Hand pliers, used outdoors, need 100,000 a year of this lever: one jaw, half the joint and a handle's core. From the rivet's axis and the head's mid plane, with the nose at −x and the jaw at −y, the opposing lever's 27 mm disc turns 40° at z<0 until its heel, 15.6 mm out, stops at 66° from x; shut, it meets y=0 with an edge at z=−3.7, x=−30.5 to −14, a toothed hollow at x=−37 and flats to x=−57.5. The rivet's 8 mm shank and 90° tail, 11 mm wide at z=6, are fixed here under a 10 mm shoulder; a handle cover slides on along a 299 mm arc about (97, −279), its bore 9.5×11.2 mm at x=50 and 5.8×9.2 mm at x=146; and 600 N at x=125 puts 4,700 N on hard wire at x=−15.

The hard cut governs. At 600 N the neck's root, 11.8 mm wide and 5.7 mm thick, bends to about 530 MPa before any concentration. I therefore drop forge the lever in 42CrMo4, temper it to 40 HRC, machine the joint, teeth and cutter, and induction harden the edge and flats to 56 HRC. Bare, this steel would rust outdoors, so I blacken the lever, then polish and oil its head; the tang stays unoiled for the adhesive.

The 6 mm disc stands over a 27.8 mm recess for the opposing disc, and neck and shoulder have R1.5 roots. Two 45° bevels leave a 0.2 mm land on the edge. The hollow behind it lets the cut end fall away, and an R3 blend removes the cusp where that hollow meets the recess, at the jaw's most loaded root.

The teeth run straight through the thickness, so a broach can cut them. The flats stand back 0.15 mm, so that the edges meet first. The tang tapers along the cover's arc, with 0.3 mm a side left for adhesive.

The part in CadQuery (millimetres):

```python
"""Lower half. It is fitted turned over, so its edge lies toward the lap's side."""

from math import cos, radians, sin, sqrt, tan
import cadquery as cq

THICK = 12
FACE = THICK / 2
DISC_R, RECESS_R = 13.5, 13.9
ROOT_R = (1.5, 1.5, 0.5)  # where the neck, the shoulder and the heel leave the disc, against cracks
RELIEF_W, RELIEF_DEPTH, LAP_R = 3, 0.3, 1  # a groove round the lap face sinks the recess's round corner clear of the other disc
FLARE = 1.2  # the recess opens out at the shoulder, so that its corner ends away from the root that a squeeze pulls hardest
NOSE, NOSE_W, NOSE_CROWN = 57.5, 3.5, 0.5
KNEE, JAW_W = 22, 15  # the flank turns here, and runs straight on to the heel
FACET = [(-NOSE, -3.6), (-KNEE, -12), (-3, -14.3)]  # the arc on which a 45 degree facet leaves each face
HEEL_ANGLE, SHOULDER_ANGLE = 16, 24  # the heel's corner meets the radial shoulder as the opening stop
HEEL_RELIEF = 5  # degrees by which the heel's root stands back from the shoulder's fillet
SHOULDER_R, NECK_ROOT_ANGLE, NECK_ANGLE = 16.2, 14, 13
NECK_END = 36
FLAT_GAP = 0.15  # each flat stands back, so that the cutting edges meet first
FLAT_TEETH, FLAT_PITCH, FLAT_DEPTH = 13, 1, 0.4
PIPE_X, PIPE_R, PIPE_DEPTH = -37, 13.5, 2.4
PIPE_GROOVES, PIPE_PITCH, PIPE_TOOTH = 6, 2.5, 1.2
CUTTER_FRONT, EDGE_Z = -30.5, 3.8
EDGE_LAND, BEVEL_RUN_OUT = 0.2, 0.5  # the edges butt on a ground land
INNER_BEVEL_DEPTH = 1.6
INNER_BEVEL_W = 4
HOLLOW, HOLLOW_W = [(-27, 0), (-22.6, -1), (-16, 2.5)], 10  # it runs square into the recess, and wire pushed fully home lies free
HOLLOW_FLOOR = 2.1
BLEND_AT, BLEND_R = (-12, -2, -0.5), 3  # a ball-ended blend rounds the lower jaw's root, where a cut pulls hardest, and passes clear of the edge's wedge
SHANK_D = 8
TAIL_D = 11
LEAD_IN = 0.3  # takes the tail into the lower half, and clears the corner under the shoulder
TANG = (
    (2, -2, 17, 7.3, 1, 1),
    (18, 3, 17, 6.9, 1, 1),
    (34, 8.4, 18.3, 5.9, 0.9, 0.9),
    (50, 12, 20.9, 5.3, 0.8, 0.75),
    (66, 14.9, 22.8, 5, 0.75, 0.7),
    (82, 16.8, 23.8, 4.8, 0.75, 0.7),
    (98, 17.4, 23.9, 4.7, 0.75, 0.7),
    (114, 17, 23, 4.6, 0.75, 0.7),
    (130, 15.7, 21.3, 4.5, 0.75, 0.7),
    (146, 13.6, 18.8, 4.3, 0.75, 0.7),
    (162, 10.6, 15.5, 4.1, 0.75, 0.7),
)
FORGE_DRAFT = 5
TANG_END = ((145.5, 17), -8, 12, 1.2)  # tip, slant, dome radius and edge radius


def polar(r, angle, start=(0, 0)):
    return (start[0] + r * cos(radians(angle)), start[1] + r * sin(radians(angle)))


HEEL = polar(JAW_W / cos(radians(HEEL_ANGLE)), 270 - HEEL_ANGLE)
SHOULDER = polar(SHOULDER_R, 90 - SHOULDER_ANGLE)
ROOTS = NECK_ROOT, SHOULDER_ROOT, HEEL_ROOT = [polar(DISC_R, a) for a in (NECK_ROOT_ANGLE, 90 - SHOULDER_ANGLE, 270 - HEEL_ANGLE - HEEL_RELIEF)]
FLARE_AT = polar(RECESS_R + FLARE - HOLLOW_W / 2, 90 - SHOULDER_ANGLE)
LAND_Z = EDGE_Z - EDGE_LAND
INNER_BEVEL_Z = LAND_Z - INNER_BEVEL_DEPTH


def section(draft, x, inner, outer, high, full_in, full_out):
    """A rounded section across X, drafted from the mid plane. Fullness 0.55 is an ellipse, 1 is nearly square."""
    crown, edges = (inner + outer) / 2, []
    for side, full in ((inner, full_in), (outer, full_out)):
        lean = full * high * tan(radians(draft)) * (1 if side < crown else -1)
        for z in (high, -high):
            points = [(x, side, 0), (x, side + lean, full * z), (x, crown + full * (side + lean - crown), z), (x, crown, z)]
            edges.append(cq.Edge.makeBezier([cq.Vector(*p) for p in points]))
    return cq.Wire.assembleEdges(edges)


def body(rows, draft=0):
    """A loft through the rows."""
    return cq.Workplane(obj=cq.Solid.makeLoft([section(draft, *row) for row in rows]))


def domed(solid, tip, slant, radius, edge_radius):
    """Ends a loft in a slanted dome with a rounded edge."""
    ball = cq.Workplane().sphere(radius).rotate((0, 0, 0), (0, 0, 1), 180).translate((-radius, 0, 0))
    beyond = (
        cq.Workplane()
        .box(2 * radius, 3 * radius, 3 * radius)
        .translate((radius / 2, 0, 0))
        .cut(ball)
        .rotate((0, 0, 0), (0, 0, 1), slant)
        .translate((*tip, 0))
    )
    return solid.cut(beyond).faces("%SPHERE").edges().fillet(edge_radius)


def neck_line(start):
    """A broached flank of the neck, which runs out of the forged tang."""
    return [(x, start[1] + (x - start[0]) * tan(radians(NECK_ANGLE))) for x in (start[0], NECK_END)]


def tang():
    """The forged tang, with the faces and flanks of its neck machined."""
    rear, wide = TANG[-1][0], 2 * JAW_W
    machined = (
        cq.Workplane(origin=(0, 0, -FACE))
        .polyline([(0, 0), *neck_line(NECK_ROOT), (NECK_END, 0), (rear, 0), (rear, wide), (NECK_END, wide), *neck_line(SHOULDER)[::-1]])
        .close()
        .extrude(THICK)
    )
    return domed(body(TANG, FORGE_DRAFT), *TANG_END).intersect(machined)


def head():
    """The jaw with its teeth, the disc, and the start of the neck."""
    flats = [(-NOSE + k * FLAT_PITCH / 2, -FLAT_GAP - k % 2 * FLAT_DEPTH) for k in range(2 * FLAT_TEETH + 1)]
    steps = [(k, (k - PIPE_GROOVES) * PIPE_PITCH / 2) for k in range(1, 2 * PIPE_GROOVES)]
    pipe = [(PIPE_X + u, PIPE_R - PIPE_DEPTH - sqrt(PIPE_R**2 - u**2) - k % 2 * PIPE_TOOTH) for k, u in steps]
    part = (
        cq.Workplane(origin=(0, 0, -FACE))
        .polyline([(-NOSE, -NOSE_W), (-KNEE, -JAW_W), HEEL, HEEL_ROOT])
        .threePointArc(polar(DISC_R, -45), NECK_ROOT)
        .lineTo(*polar(2 * ROOT_R[0], NECK_ANGLE, NECK_ROOT))
        .lineTo(*SHOULDER)
        .lineTo(*SHOULDER_ROOT)
        .threePointArc(polar(DISC_R, 120), (-DISC_R, 0))
        .polyline([(CUTTER_FRONT, 0), *pipe[::-1], *flats[::-1]], includeCurrent=True)
        .close()
        .extrude(THICK)
    )
    for root, radius in zip(ROOTS, ROOT_R):
        part = part.edges(cq.selectors.NearestToPointSelector((*root, 0))).fillet(radius)
    return part


def inside_facets():
    """What the facets along both outer edges of the jaw leave standing."""
    facet = cq.Edge.makeThreePointArc(*[cq.Vector(*p) for p in FACET])
    center, radius = facet.arcCenter(), facet.radius()
    return (
        cq.Workplane("YZ", origin=(center.x, center.y, 0))
        .polyline([(0, -THICK), (radius - FACE, -THICK), (radius + FACE, 0), (radius - FACE, THICK), (0, THICK)])
        .close()
        .revolve(360, (0, 0, 0), (0, 1, 0))
    )


def blank_half():
    """What both halves share: everything but the cutter and the rivet hole."""
    # Crowned nose
    crown = (
        cq.Workplane("XZ", origin=(0, JAW_W, 0))
        .moveTo(NOSE_CROWN - NOSE, -FACE)
        .threePointArc((-NOSE - 0.01, 0), (NOSE_CROWN - NOSE, FACE))
        .lineTo(-NOSE - 1, FACE)
        .lineTo(-NOSE - 1, -FACE)
        .close()
        .extrude(2 * JAW_W)
    )
    # Lap recess for the other half's disc, with its relief groove
    groove = (
        cq.Workplane(origin=(0, 0, RELIEF_DEPTH - THICK))
        .circle(RECESS_R)
        .circle(RECESS_R - RELIEF_W)
        .extrude(THICK)
        .faces(">Z")
        .edges()
        .fillet(LAP_R)
    )
    recess = cq.Workplane(origin=(0, 0, -THICK)).circle(RECESS_R - LAP_R).extrude(THICK).union(groove)
    # Flare at the shoulder
    flare = (
        cq.Workplane(origin=(*FLARE_AT, -THICK))
        .circle(HOLLOW_W / 2)
        .extrude(THICK)
        .faces(">Z")
        .edges()
        .fillet(LAP_R)
    )
    return head().intersect(inside_facets()).cut(crown).union(tang()).cut(recess).cut(flare)


def cutter_room(bevel_end):
    """What is cut away round an edge that lies toward +z."""
    # Hollow
    hollow = (
        cq.Workplane(origin=(0, 0, HOLLOW_FLOOR - THICK))
        .moveTo(*HOLLOW[0])
        .threePointArc(*HOLLOW[1:])
        .offset2D(HOLLOW_W / 2)
        .extrude(THICK)
        .faces(">Z")
        .edges()
        .fillet(LAP_R)
    )
    # Inner bevel and its run-out
    slots = [
        cq.Workplane("XZ", origin=((CUTTER_FRONT + bevel_end) / 2, y - INNER_BEVEL_DEPTH, INNER_BEVEL_Z))
        .slot2D(bevel_end - CUTTER_FRONT + width, width)
        .val()
        for y, width in ((EDGE_LAND / 4, EDGE_LAND / 2), (INNER_BEVEL_W / 2, INNER_BEVEL_W), (FACE, INNER_BEVEL_W))
    ]
    inner_bevel = cq.Workplane(obj=cq.Solid.makeLoft(slots, True))
    # Outer bevel
    outer_bevel = (
        cq.Workplane("YZ", origin=(-DISC_R, 0, 0))
        .polyline([(0, EDGE_Z), (0, FACE), (EDGE_Z - FACE, FACE)])
        .close()
        .extrude(CUTTER_FRONT + DISC_R - BEVEL_RUN_OUT)
    )
    return hollow.union(inner_bevel).union(outer_bevel)


# Blend where the hollow meets the recess's corner
blend = (
    cq.Workplane(origin=BLEND_AT)
    .moveTo(0, -BLEND_R)
    .threePointArc(polar(BLEND_R, -45), (BLEND_R, 0))
    .lineTo(BLEND_R, 2 * DISC_R)
    .lineTo(0, 2 * DISC_R)
    .close()
    .revolve(360, (0, 0, 0), (0, 1, 0))
)

result = (
    blank_half()
    .cut(cutter_room(-RECESS_R).mirror("XY"))
    .cut(blend)
    .copyWorkplane(cq.Workplane("XY", origin=(0, 0, FACE)))
    .cskHole(SHANK_D, TAIL_D, 90)
    .copyWorkplane(cq.Workplane("YX"))
    .cskHole(SHANK_D, SHANK_D + 2 * LEAD_IN, 90, LEAD_IN)
)
```
